- Turns a thumb's push toward a tube into a lock pin's lift away from it.
- Datum: its pivot, a 3 mm pin between cheeks 13.8 mm apart. "Up" is along the tube; "front" is away from it.
- Button stem: presses 14 mm above the pivot, on a face 4 mm in front of it; stroke 3.5 mm. The tail passes a gap 8.4 mm wide.
- Return spring: 7 mm outside, 5.8 mm inside, on the stem's axis, pushing forward on a face 2.6 mm in front of the pivot.
- Lock pin: 11.5 mm below the pivot and 3 mm to one side. Its neck is 3.55 mm thick and 2.1 mm long, with its middle 1.5 mm behind the pivot. It must lift at least 2.5 mm.
- Force: 10 N. The button lands on the tube, so the thumb adds no more.
- Damp and some grit.
- Volume: 80,000 a year.

The forces are only 10 N, but the shape is awkward: two thin arms at different offsets on one hub. Zinc die-casting forms it in one shot, parted along its middle line, and only the 3.1 mm bore is drilled.

The arm lengths come from the neighbours and give 3.5 × 11.5 / 14 = 2.9 mm of lift, enough for the pin. Both arms taper from a 5.2 mm hub, so the metal flows outward and the roots are strongest. The hub is 13.6 mm long, which leaves 0.2 mm between the cheeks and keeps the rocker from leaning.

The tail is 8 mm wide and 1.4 mm thick at its end, with the stem on one face and a 5.2 mm peg for the spring on the other. The lower arm ends in a fork with a 3.75 mm slot around the pin's neck. Its nose is rounded to 1.9 mm, so it can tip inside the 2.1 mm neck without jamming.

The model, in OpenSCAD:

```openscad
// Rocker.

$fn = 96;

NOTCH_X = 3;
BUTTON_AT = 22.5;
PIVOT_AT = 36.5;
PIVOT_Y = -18;
HUB_D = 5.2;
HUB_BORE = 3.1;
HUB_LENGTH = 13.6;
TAIL_WIDTH = 8;
TAIL_Y = -22;
TAIL_THICK = 1.4;
FORK_WIDTH = 7;
FORK_Y = -16.5;
NOSE_D = 1.9;
LOCK_AT = 48;
NECK_D = 3.55;
SPRING_PEG = 5.2;
SPRING_TOP = TAIL_Y + TAIL_THICK;
PEG_HEIGHT = 1.5;
PEG_TAPER = 20;
eps = 0.01;

// each point: y, z, thickness
TAIL_LINE = [
    for (side = [1, -1])
        [TAIL_Y + TAIL_THICK / 2 - PIVOT_Y, PIVOT_AT - BUTTON_AT + side * TAIL_WIDTH / 2, TAIL_THICK],
    [0, 0, HUB_D - 0.2]
];
FORK_LINE = [
    [FORK_Y - PIVOT_Y, PIVOT_AT - LOCK_AT, 1.3],
    [FORK_Y - PIVOT_Y - 0.5, -5, 2],
    [0, 0, HUB_D - 0.2]
];

// extrudes a y-z profile along x, centred
module along_x(length) {
    rotate([90, 0, 90])
        linear_extrude(height = length, center = true)
            children();
}

module arm(line, width) {
    front = [for (p = line) [p[0] - p[2] / 2, p[1]]];
    back = [for (i = [len(line) - 1 : -1 : 0]) [line[i][0] + line[i][2] / 2, line[i][1]]];
    along_x(width)
        polygon(concat(front, back));
}

module nose() {
    along_x(FORK_WIDTH)
        translate([FORK_LINE[0][0], FORK_LINE[0][1]])
            circle(d = NOSE_D);
}

// the fork's slot
module slot() {
    translate([NOTCH_X, 0, PIVOT_AT - LOCK_AT - 1.4])
        rotate([90, 0, 0])
            linear_extrude(height = 2 * HUB_D, center = true)
                hull()
                    for (side = [-1, 1])
                        translate([0, side * 5 / 2])
                            circle(d = NECK_D + 0.2);
}

// the spring's peg, rooted in the tail by eps
module peg() {
    translate([0, SPRING_TOP - PIVOT_Y - eps, PIVOT_AT - BUTTON_AT])
        rotate([-90, 0, 0])
            cylinder(
                h = PEG_HEIGHT + eps,
                r1 = SPRING_PEG / 2 + eps * tan(PEG_TAPER),
                r2 = SPRING_PEG / 2 - PEG_HEIGHT * tan(PEG_TAPER)
            );
}

module rocker_casting() {
    difference() {
        union() {
            along_x(HUB_LENGTH)
                circle(d = HUB_D);
            arm(TAIL_LINE, TAIL_WIDTH);
            translate([NOTCH_X, 0, 0]) {
                arm(FORK_LINE, FORK_WIDTH);
                nose();
            }
        }
        slot();
    }
    peg();
}

module bore() {
    along_x(HUB_LENGTH + 2 * eps)
        circle(d = HUB_BORE);
}

difference() {
    rocker_casting();
    bore();
}
```
